The fixed foot of a six-axis robot carries the swing reducer and takes in all cables from behind.

Datum: centre of the underside, x forward, z up, mm.

- Below: eight M20 screws at (±240, ±200) and (±200, ±240); Ø16 dowels at (246, 246) and (−246, −246).
- Above, at z = 185: reducer with a Ø390 pilot, sixteen M16 on a 422 circle, first at 11.25°, and a Ø10 dowel at (211, 0).
- Behind, at x = −448: two flat plates close a connector room, over y = ±252 and z = 3 to 236. They meet at y = 58, and each has seven M6 screws.
- On the roof of that room, at z = 241: a battery lid of 108 × 150, 4 thick, centred at (−378, −160), with four M5 screws.
- In front: a plate of 100 × 100, 2 thick, centred at y = 0 and z = 105, with four M5 screws.
- A Ø8 gauge pin at (−298, 130) enters from above and sets the zero of the swing.
- Cables pass from that room through a Ø70 rubber seal into an open well, then up the centre.
- A stop lever, 20 thick, pivots at (−405, 0) with its underside at z = 262. It must be caught 17.5° to either side. It turns on a bush in a Ø24 bore, held by an M10 screw, and its flanks with their rubber pads lie 30 from its middle line.
- Loads: 24 kN m tipping, 7.9 kN m swing torque.
- IP54 for the connector room.
- 500 a year.

A round seat, a square bolt pattern, a sealed room and a cable tunnel have to become one stiff body. Cast in sand, they do; 500 a year pays for the pattern. Cast iron is cheap, damps well and suits a part that stands still.

A drum with walls of 18 to 19 mm leads the load from the reducer to a 32 mm foot plate of 610 × 540 mm. The cable tunnel opens the drum at the back. With that opening taken out of the ring, 24 kN m still gives only about 18 MPa.

The connector room grows out behind the drum. A wall 32 mm thick, with the hole for the rubber seal, separates it from the open well. A post in the rear opening backs the seam between the two plates. Two blocks rise beside the lever to z = 284, so they meet its full thickness.

The foot, the reducer's seat and the rear face have 3 mm of stock for milling.

The seat of the battery lid reaches 10 mm into the stop block on the −y side. Under a whole block it would lie in a gap only 4 mm high: no end mill reaches it there from above, and the lid, which is 4 mm thick and would go 4 mm under the block, cannot be lowered in. So the cut for the seat also takes that block away behind x = −318 and beyond y = −76, from z = 241 to its top at 284. The lid lies 6 mm clear of what is left, and the face that catches the lever stays.

The two round dowels stand 696 mm apart, and a round hole gives each at most 0.03 mm of play. With two such holes, the foot does not go on if the distances in foot and riser differ by more than that. So the hole at (−246, −246) is a slot 16.03 mm wide and 16.5 mm long, along the line between the dowels, which takes up more than 0.2 mm either way. Its corners have a radius of 6 mm, for a 12 mm end mill.

CAD program (CadQuery, mm):

```python
"""Base."""

import math
import cadquery as cq

STOCK = 3  # on cast faces that are machined
DRAFT = 1.5
LEAD = 0.8  # lead-in chamfer
PITCH = {5: 0.8, 6: 1, 10: 1.5, 16: 2}

BASE_X, BASE_Y, BASE_T = 610, 540, 32
DRUM_R, DRUM_H = 237, 185
BOX_BACK, BOX_FRONT, BOX_Y, BOX_H = -448, -305, 258, 238
LID_AT, LID_Z = (-378, -160), 241
LEVER_AT, LEVER_Z, LEVER_T = (-405, 0), 262, 20
LEVER_BORE = 24
BUSH_SPIGOT = 12
FRONT_PAD_X, FRONT_PLATE_Z = 268, 105
S_ZERO_AT = (-298, 130)
PLATE_Y = 252
PLATE_SEAM = 58
PLATE_ROWS = (12, 227)
S_PILOT = 390
TUNNEL_FLOOR = 16
BULKHEAD, TRANSIT_D, TRANSIT_AT = (-266, -234), 70, (0, 54)  # a wall and its rubber transit shut the connector box off from the cable well


def grid(firsts, seconds):
    return [(a, b) for a in firsts for b in seconds]


def pad(x0, x1, y0, y1, z0, z1, r, draft=0, edge=0):
    """A block with rounded corners, with draft and a radius round its top edge."""
    profile = cq.Sketch().rect(x1 - x0, y1 - y0).vertices().fillet(r)
    block = (
        cq.Workplane("XY", origin=((x0 + x1) / 2, (y0 + y1) / 2, z0))
        .placeSketch(profile)
        .extrude(z1 - z0, taper=draft)
    )
    return block.faces(">Z").edges().fillet(edge) if edge else block


def seat(at, level, d, depth):
    """A machined bore, open upward, whose floor is at level."""
    r = d / 2
    return (
        cq.Workplane("XZ", origin=(*at, level))
        .polyline([(0, 0), (r, 0), (r, depth - LEAD), (r + LEAD, depth), (0, depth)])
        .close()
        .revolve(360, (0, 0, 0), (0, 1, 0))
    )


def holes(place, points, *steps):
    """Stepped holes from a workplane; each step is a diameter and a depth along the normal."""
    for d, depth in steps:
        place = place.pushPoints(points).circle(d / 2).extrude(depth)
    return place


def tapped(place, points, d, depth):
    core_depth = depth + math.copysign(2 * PITCH[d], depth)
    return holes(place, points, (d, depth), (d - PITCH[d], core_depth))


def reamed(place, points, d, depth):
    return holes(place, points, (d, depth), (round(d - 0.2, 1), depth + math.copysign(0.5, depth)))


def level(z):
    return cq.Workplane("XY", origin=(0, 0, z))


# Casting
drum_section = (
    cq.Sketch()
    .segment((0, 0), (DRUM_R + 14, 0))
    .segment((DRUM_R + 14, BASE_T - 1))
    .segment((DRUM_R, BASE_T + 1))
    .segment((DRUM_R - 4, DRUM_H + STOCK))
    .segment((0, DRUM_H + STOCK))
    .close()
    .assemble()
    .vertices(cq.selectors.NearestToPointSelector((DRUM_R, BASE_T + 1, 0)))
    .fillet(10)
)
drum = cq.Workplane("XZ").placeSketch(drum_section).revolve(360, (0, 0, 0), (0, 1, 0))

# cable tunnel
tunnel = (
    cq.Workplane("XY", origin=((BOX_FRONT - 20 - 120) / 2, 0, 0))
    .rect(-120 - (BOX_FRONT - 20), 2 * 172)
    .extrude(DRUM_H - 6, taper=DRAFT)
    .edges("|X and >Z")
    .fillet(8)
)

# swing stop blocks
stop_section = (
    cq.Sketch()
    .segment((-330, 53), (-280, 68))
    .segment((-280, 164))
    .segment((-330, 164))
    .close()
    .assemble()
    .vertices()
    .fillet(8)
)
stop = (
    level(165)
    .placeSketch(stop_section)
    .extrude(LEVER_Z + LEVER_T + 2 - 165, taper=DRAFT)
    .faces(">Z")
    .edges()
    .fillet(3)
)

skin = (
    pad(-BASE_X / 2, BASE_X / 2, -BASE_Y / 2, BASE_Y / 2, -STOCK, BASE_T, 30, 2, 4)
    .union(drum)
    .union(tunnel)
    .union(pad(BOX_BACK - 30, BOX_FRONT + 4, -BOX_Y, BOX_Y, -STOCK, BOX_H, 16, 1.1, 6))
    .union(pad(200, FRONT_PAD_X, -66, 66, 0, 172, 16, DRAFT, 10))
    .union(stop)
    .union(stop.mirror("XZ"))
)
for x in (-130, 130):  # pads that lie against the installer's stops
    skin = skin.union(pad(x - 35, x + 35, -BASE_Y / 2 - 5, 10 - BASE_Y / 2, -STOCK, 22, 4, 2, 2))
lever_boss = (
    cq.Workplane("XY", origin=(*LEVER_AT, BOX_H - 2))
    .circle(28)
    .extrude(LEVER_Z + STOCK - BOX_H + 2, taper=3)
)
skin = skin.union(lever_boss).union(
    pad(LID_AT[0] - 56, LID_AT[0] + 56, LID_AT[1] - 78, LID_AT[1] + 78, BOX_H - 2, LID_Z + STOCK, 10, 3)
)

# Hollow
well_section = (
    cq.Sketch()
    .segment((0, -STOCK), (218, -STOCK))
    .segment((216, 146))
    .segment((180, 146))
    .segment((180, DRUM_H + STOCK))
    .segment((0, DRUM_H + STOCK))
    .close()
    .assemble()
    .vertices(cq.selectors.NearestToPointSelector((216, 146, 0)))
    .fillet(14)
)
well = cq.Workplane("XZ").placeSketch(well_section).revolve(360, (0, 0, 0), (0, 1, 0))
passage = (
    cq.Workplane("YZ", origin=(BOX_FRONT - 30, 0, (TUNNEL_FLOOR + 143) / 2))
    .rect(300, 143 - TUNNEL_FLOOR)
    .extrude(-140 - (BOX_FRONT - 30))
    .edges("|X")
    .fillet(12)
)
bulkhead = (
    cq.Workplane("YZ", origin=(BULKHEAD[0], 0, 75))
    .rect(320, 150)
    .extrude(BULKHEAD[1] - BULKHEAD[0])
)
transit = (
    cq.Workplane("YZ", origin=(BULKHEAD[0], 0, 0))
    .moveTo(*TRANSIT_AT)
    .circle(TRANSIT_D / 2)
    .extrude(BULKHEAD[1] - BULKHEAD[0])
)
connector_box = (
    cq.Workplane("YZ", origin=(BOX_BACK - STOCK, 0, (23 + 216) / 2))
    .rect(2 * 238, 216 - 23)
    .extrude(BOX_FRONT - 18 - (BOX_BACK - STOCK))
    .edges("|X")
    .fillet(12)
    .faces(">X")
    .edges()
    .fillet(8)
)
room = (
    well.union(passage)
    .cut(bulkhead)
    .union(transit)
    .union(connector_box)
    .cut(pad(BOX_BACK - 20, BOX_BACK + 12, PLATE_SEAM - 10, PLATE_SEAM + 10, 0, BOX_H, 4))  # mullion that seals the plates' seam
    .union(pad(LID_AT[0] - 36, LID_AT[0] + 36, LID_AT[1] - 54, LID_AT[1] + 54, 200, LID_Z + STOCK, 10))
)

# Machining
BASE_BOLTS = grid((-240, 240), (-200, 200)) + grid((-200, 200), (-240, 240))
S_CASE_BOLTS = [
    (211 * math.cos(math.radians(11.25 + k * 22.5)), 211 * math.sin(math.radians(11.25 + k * 22.5)))
    for k in range(16)
]
LID_BOLTS = grid((LID_AT[0] - 45, LID_AT[0] + 45), (LID_AT[1] - 65, LID_AT[1] + 65))
PLATE_BOLTS = [*grid((90, 165, 240), PLATE_ROWS), (PLATE_Y - 7, BOX_H / 2)]
BOARD_PLATE_BOLTS = [*grid((-225, -90, 45), PLATE_ROWS), (7 - PLATE_Y, BOX_H / 2)]

# The second dowel stands in a slot of 16.5 x 16.03 along the line to the first, as their distance may differ between foot and riser
dowel_slot = (
    cq.Workplane("XY")
    .box(16.5, 16.03, 21, centered=(True, True, False))
    .edges("|Z")
    .fillet(6)
    .rotate((0, 0, 0), (0, 0, 1), 45)
    .translate((-246, -246, 0))
)

back = cq.Workplane("YZ", origin=(BOX_BACK, 0, 0))
slope = math.radians(DRAFT)
front = cq.Workplane(
    cq.Plane(
        origin=(FRONT_PAD_X - FRONT_PLATE_Z * math.tan(slope), 0, FRONT_PLATE_Z),
        xDir=(math.sin(slope), 0, -math.cos(slope)),
        normal=(math.cos(slope), 0, math.sin(slope)),
    )
)

cuts = [
    cq.Workplane("XY").box(1200, 800, 10, centered=(True, True, False)).translate((0, 0, -10)),
    cq.Workplane("XY").box(60, 800, 400).translate((BOX_BACK - 30, 0, 150)),
    holes(level(0), grid((-140, 140), (-250, 250)), (6.6, BASE_T)),  # for the fixture
    reamed(level(0), [(246, 246)], 16.03, 21),
    dowel_slot,
    level(DRUM_H).circle(DRUM_R + 2).extrude(STOCK + 1),
    seat((0, 0), DRUM_H - 13, S_PILOT, 13),
    reamed(level(DRUM_H), [(211, 0)], 10, -11),
    holes(level(LEVER_Z), [LEVER_AT], (64, STOCK + 1)),
    seat(LEVER_AT, LEVER_Z - BUSH_SPIGOT, LEVER_BORE, BUSH_SPIGOT),
    reamed(level(LEVER_Z + LEVER_T + 2), [S_ZERO_AT], 8, -14),
    # up through the stop block's top, so that mill and lid get in from above
    pad(LID_AT[0] - 64, LID_AT[0] + 60, LID_AT[1] - 84, LID_AT[1] + 84, LID_Z, LEVER_Z + LEVER_T + 3, 10),
    holes(level(30), BASE_BOLTS, (40, 3)),
    holes(level(0), BASE_BOLTS, (22, BASE_T)),
    tapped(level(DRUM_H), S_CASE_BOLTS, 16, -26),
    tapped(level(LID_Z), LID_BOLTS, 5, -8),
    tapped(level(LEVER_Z - BUSH_SPIGOT), [LEVER_AT], 10, -22),
    tapped(back, PLATE_BOLTS, 6, 10),
    tapped(back, BOARD_PLATE_BOLTS, 6, 10),
    tapped(front, grid((-41, 41), (-41, 41)), 5, -10),  # drilled in a jig
]

piece = skin.cut(room)
for tool in cuts:
    piece = piece.cut(tool)

result = piece
```
